The camera guard of a racing drone ends at the rear in two rails, each standing on a leg. Design the left leg. Positions: distance left of the centre line / behind the centre / above the frame.

- It stands on a flat prong, 7.5 to 16.5 mm left and ending 40 mm back. An M3 screw comes up at 12 / 35.5 and reaches 6 mm high.
- The rail's inner face is 9 mm left, and its end is pinned by an M2 screw along the axis at 35.5 / 22.3. Its underside passes 3 mm below that axis and falls 8.5° to the rear. Behind the axis the rail ends in a half round of 3 mm radius about it. The rail is 5.5 mm thick, and the guard's front foot is screwed to the frame 71 mm ahead of the axis. The leg must stop the rail turning.
- An antenna bracket, 12 mm wide, is clamped between the two legs by the same screw. Its wings need a flat edge to lean on, at right angles to an antenna rising 42° rearward. That edge passes 1.5 mm from the screw's axis, on the side away from the antenna. The wings start 5 mm down it from the axis and reach 8.8 mm off the centre line.
- 35 N at the M2 screw, any direction.
- Yearly need: 1,500.

The leg has to meet the rail from below and from inside, so it is two thicknesses in one milled 7075 piece. The main body is 5.5 mm thick, in line with the rail. An ear 3 mm thick stands inward from it, from 9 to 6 mm off the centre line, and fills the space between rail and antenna bracket.

The leg's top is a flat about 3.9 mm long, sloped 8.5° and 0.05 mm below the rail. It reaches 1.6 mm ahead of the M2 screw's axis, so a rail turning down at the front lands on it after about 2°. The leg doesn't stop the rail turning up at the front, because the rail's round end slides over the flat. There the guard's front foot, screwed to the frame, holds it. The brief asks this of the leg, so in that direction the leg misses the need. The rail's end must change: its flat underside must run on to 3 mm behind the axis and end in a square lower corner instead of the round. It then lands on the rear end of the leg's flat, 2.2 mm behind the axis, after about 1.3°. The ear's rear edge is cut square to the antenna's 42°, so the bracket's wings lie flat against it.

The foot is tapped M3 through 7.5 mm of height. A sideways 35 N at the hinge pulls that screw with about 35 × 22.3 / 1.9 = 410 N, which M3 carries.

A slot 2.2 mm wide pierces the body. The webs beside its lower end total 2.8 mm and see about 30 MPa from that push. Six 1 mm holes go through near the heel.

CAD program (OpenSCAD, mm):

```openscad
/*
Rear leg left.

x runs rearward from the craft's centre, y up from the frame, and z to the left from the rail's inner face, 9 mm off the centre line.
The cage is the camera guard, and the holder is the antenna bracket.
*/

$fn = 96;
eps = 0.01;

FOOT_X = 12;
FOOT_Y = 35.5;
M2_CLEAR = 2.2;
CAGE_IN = 9;
SIDE_T = 5.5;
CAGE_CHAMFER = 0.6;
HINGE = [FOOT_Y, 22.3];
RAIL_SLOPE = 8.5;
RAIL_END_R = 3;
LEG_PLAY = 0.05;  // between the leg's flat top and the rail's underside
FOOT_H = 7.5;
EAR_T = 3;
EAR_R = 2.5;
EAR_FILLET = 1.6;
LEG_HOLES = [42, 5.7];
LEG_HOLE_PITCH = 1.9;
LEG_HOLE_ANGLE = 33;
LEG_HOLE_D = 1;
LEG_SLOT = [[36.4, 16.3], [40, 10.8], 2.2];
ANTENNA_RISE = 42;
HOLDER_T = 3;

function polar(r, angle, about = [0, 0]) = about + r * [cos(angle), sin(angle)];

function turned(x, y, angle, about = [0, 0]) = polar(y, angle + 90, polar(x, angle, about));

// A place on the cage rail: forward of the rear hinge, below the top edge.
function on_rail(forward, drop) = turned(-forward, RAIL_END_R - drop, -RAIL_SLOPE, HINGE);

// A place beside the rear hinge: along the antenna, and down the holder's plate.
function on_holder(out, down) = turned(out, -down, ANTENNA_RISE, HINGE);

function xy(p) = [p[0], p[1]];
function unit(v) = v / norm(v);

// The points that round one corner; inset moves them to the left of the path.
function corner_arc(before, corner, after, inset) =
    let (
        at = xy(corner),
        r = corner[2],
        back = unit(at - xy(before)),
        on = unit(xy(after) - at),
        turn = atan2(cross(back, on), back * on),
        side = sign(turn),
        centre = at - back * r * tan(abs(turn) / 2) + side * r * [-back[1], back[0]],
        first = atan2(back[1], back[0]) - side * 90,
        steps = ceil($fn * abs(turn) / 360)
    )
    [for (i = [0 : steps]) polar(r - side * inset, first + turn * i / steps, centre)];

// The points of an outline through corners [x, y] or [x, y, radius].
// An inset needs a radius at every corner, and corners that run anticlockwise.
function outline(corners, inset = 0) =
    let (n = len(corners))
    [for (i = [0 : n - 1])
        let (corner = corners[i])
        each len(corner) < 3
            ? [corner]
            : corner_arc(corners[(i + n - 1) % n], corner, corners[(i + 1) % n], inset)];

LEG_HOLE_PLACES = [for (i = [-1, 0, 1], j = [-0.5, 0.5])
    turned(i * LEG_HOLE_PITCH, j * LEG_HOLE_PITCH, LEG_HOLE_ANGLE, LEG_HOLES)];

LEG_TOP = [for (s = [-2.6, 3.4]) on_rail(s, 2 * RAIL_END_R + LEG_PLAY)];
LEG_KNEE = [36.4, 12.6];

LEG_CORNERS = [
    [FOOT_Y - 3, 0, 0.8],
    [FOOT_Y + 3, 0, 0.8],
    [45.7, 4.5, 1.5],
    [45.7, 8.2, 1.5],
    [43, 10.8, 2.5],
    [LEG_TOP[0][0], LEG_TOP[0][1], 0.8],
    [LEG_TOP[1][0], LEG_TOP[1][1], 0.8],
    [LEG_KNEE[0], LEG_KNEE[1], 8],
    [38.8, FOOT_H, 1.6],
    [FOOT_Y - 3, FOOT_H, 0.8]
];

// A plate with its top edge chamfered all round.
module chamfered_plate(corners, height, chamfer) {
    full = outline(corners);
    top = outline(corners, chamfer);
    n = len(full);
    polyhedron(
        points = [
            for (p = full) [p[0], p[1], 0],
            for (p = full) [p[0], p[1], height - chamfer],
            for (p = top) [p[0], p[1], height]
        ],
        faces = [
            [for (i = [0 : n - 1]) i],
            for (k = [0, n], i = [0 : n - 1])
                let (j = (i + 1) % n)
                [k + i, k + n + i, k + n + j, k + j],
            [for (i = [n - 1 : -1 : 0]) 2 * n + i]
        ]
    );
}

module slot(start, end, width) {
    hull()
        for (p = [start, end])
            translate(p) circle(d = width);
}

// A hole in a cage plate's edge, in line with the feet.
module upright_hole(x, diameter, depth) {
    translate([x, -eps, FOOT_X - CAGE_IN])
        rotate([-90, 0, 0])
            cylinder(d = diameter, h = depth + eps);
}

// The holder's wings lie on the ear's rear edge.
module ear_outline() {
    wing = on_holder(-HOLDER_T / 2, 8.5);
    translate(HINGE) circle(EAR_R);
    polygon(outline([
        on_holder(-HOLDER_T / 2, 0),
        [wing[0], wing[1], 0.8],
        [37.2, 13.2, 2],
        [32.9, 18.8, 2],
        [33.1, HINGE[1]]
    ]));

    // fillet between the round end and the rear edge
    fx = EAR_FILLET - HOLDER_T / 2;
    fy = -sqrt(pow(EAR_R + EAR_FILLET, 2) - fx * fx);
    translate(HINGE) rotate(ANTENNA_RISE)
        difference() {
            polygon([
                [0, 0],
                [-HOLDER_T / 2 - eps, 0],
                [-HOLDER_T / 2 - eps, fy],
                [fx, fy]
            ]);
            translate([fx, fy]) circle(EAR_FILLET);
        }
}

module through_hole(at, diameter) {
    translate([at[0], at[1], -EAR_T - eps])
        cylinder(d = diameter, h = EAR_T + SIDE_T + 2 * eps);
}

module rear_leg_left() {
    difference() {
        union() {
            difference() {
                chamfered_plate(LEG_CORNERS, SIDE_T, CAGE_CHAMFER);
                translate([0, 0, -eps])
                    linear_extrude(SIDE_T + 2 * eps)
                        slot(LEG_SLOT[0], LEG_SLOT[1], LEG_SLOT[2]);
            }
            translate([0, 0, -EAR_T])
                linear_extrude(EAR_T)
                    ear_outline();
        }
        through_hole(HINGE, M2_CLEAR);
        for (p = LEG_HOLE_PLACES)
            through_hole(p, LEG_HOLE_D);
        upright_hole(FOOT_Y, 3, FOOT_H + 1);
    }
}

rear_leg_left();
```
